- Joins two thin wires in a toy, without solder or tools, and can be pulled out to try again.
- It plugs into a brass eyelet: 3.4 mm bore, 5.5 mm long, with a flat rim 6.8 mm across. Datum: the rim's top.
- Wires: one from each side, 1.1 mm over the insulation, bared to a core of about 0.3 mm that is bent down into the bore.
- Both cores must press on the brass, and the insulation should be held so that a tug doesn't reach them.
- Under half an ampere at 5 V or less.
- Pushed in by a child's thumb.
- 200,000 a year.

The cap has to do two things in one push: wedge the cores and grip the insulation. A stem 5 mm long does the first. It is about 0.04 mm over the 3.4 mm bore at the rim and tapers, so it starts easily and tightens at the end. Two flats leave about 0.2 mm beside the brass, less than the 0.3 mm core, so each core is squeezed against the eyelet. The round sides keep the stem central.

Under the head a groove 0.8 mm deep runs right across. It nips the 1.1 mm insulation on both sides against the rim and takes the tug.

Polypropylene suits this, as it gives under the press and stands repeated use. The head is 7.2 mm across and domed for the thumb. A 1.5 mm hole up the middle lets the stem yield and leaves it walls of 0.7 to 1 mm. The walls aren't even, though: the head is still about 2.9 mm thick round the hole, so it sets the cooling time and may sink a little. I expect about 35 N to seat it, to be tested with children.

CAD program (CadQuery, mm):

```python
"""Terminal cap."""

from math import asin, cos, radians, sin, tan
import cadquery as cq

WALL = 1.5
DRAFT, FINE_DRAFT, SHUT_DRAFT = 1, 0.6, 3  # outer walls; ribs, bosses and bores; steel that shuts on steel
LEAD_IN = 0.3
LEAD_D = 1.1
NIPPED = 0.8
EYELET_BORE = 3.4
CAP_D, CAP_H, CAP_DOME, CAP_STEM_L, CAP_CORE_D = 7.2, 5.9, 0.7, 5, 1.5
CAP_PRESS, CORE_GAP = 0.06, 0.2  # the stem's interference, and the room beside its flats for a core: 35 N seat it

shoulder = (CAP_D / 2 - CAP_H * tan(radians(DRAFT)), CAP_H - CAP_DOME)
dome_r = (shoulder[0] ** 2 + CAP_DOME**2) / (2 * CAP_DOME)
half = asin(shoulder[0] / dome_r) / 2

cap = (
    cq.Workplane("XZ")
    .polyline([(0, CAP_H), (0, 0), (CAP_D / 2, 0), shoulder])
    .threePointArc((dome_r * sin(half), CAP_H - dome_r * (1 - cos(half))), (0, CAP_H))
    .close()
    .revolve(360, (0, 0), (0, 1))
    .faces("%CONE")
    .edges(">Z")
    .fillet(1.2)
)

# nips a lead on each side
groove = cq.Workplane("XY").rect(LEAD_D + 0.3, CAP_D + 2).extrude(NIPPED, taper=SHUT_DRAFT)

# a flat under each groove wedges that lead's core against the eyelet
flats = (
    cq.Workplane("XY", origin=(0, 0, NIPPED))
    .rect(CAP_D, EYELET_BORE - 2 * CORE_GAP + CAP_PRESS)
    .extrude(-(NIPPED + CAP_STEM_L), taper=FINE_DRAFT)
)
stem = (
    cq.Workplane("XY", origin=(0, 0, NIPPED))
    .circle((EYELET_BORE + CAP_PRESS) / 2)
    .extrude(-(NIPPED + CAP_STEM_L), taper=FINE_DRAFT)
    .edges("<Z")
    .chamfer(LEAD_IN)
    .intersect(flats)
)

core = (
    cq.Workplane("XY", origin=(0, 0, -CAP_STEM_L))
    .circle(CAP_CORE_D / 2)
    .extrude(CAP_STEM_L + CAP_H - WALL, taper=FINE_DRAFT)
)

result = cap.cut(groove).union(stem).cut(core)
```
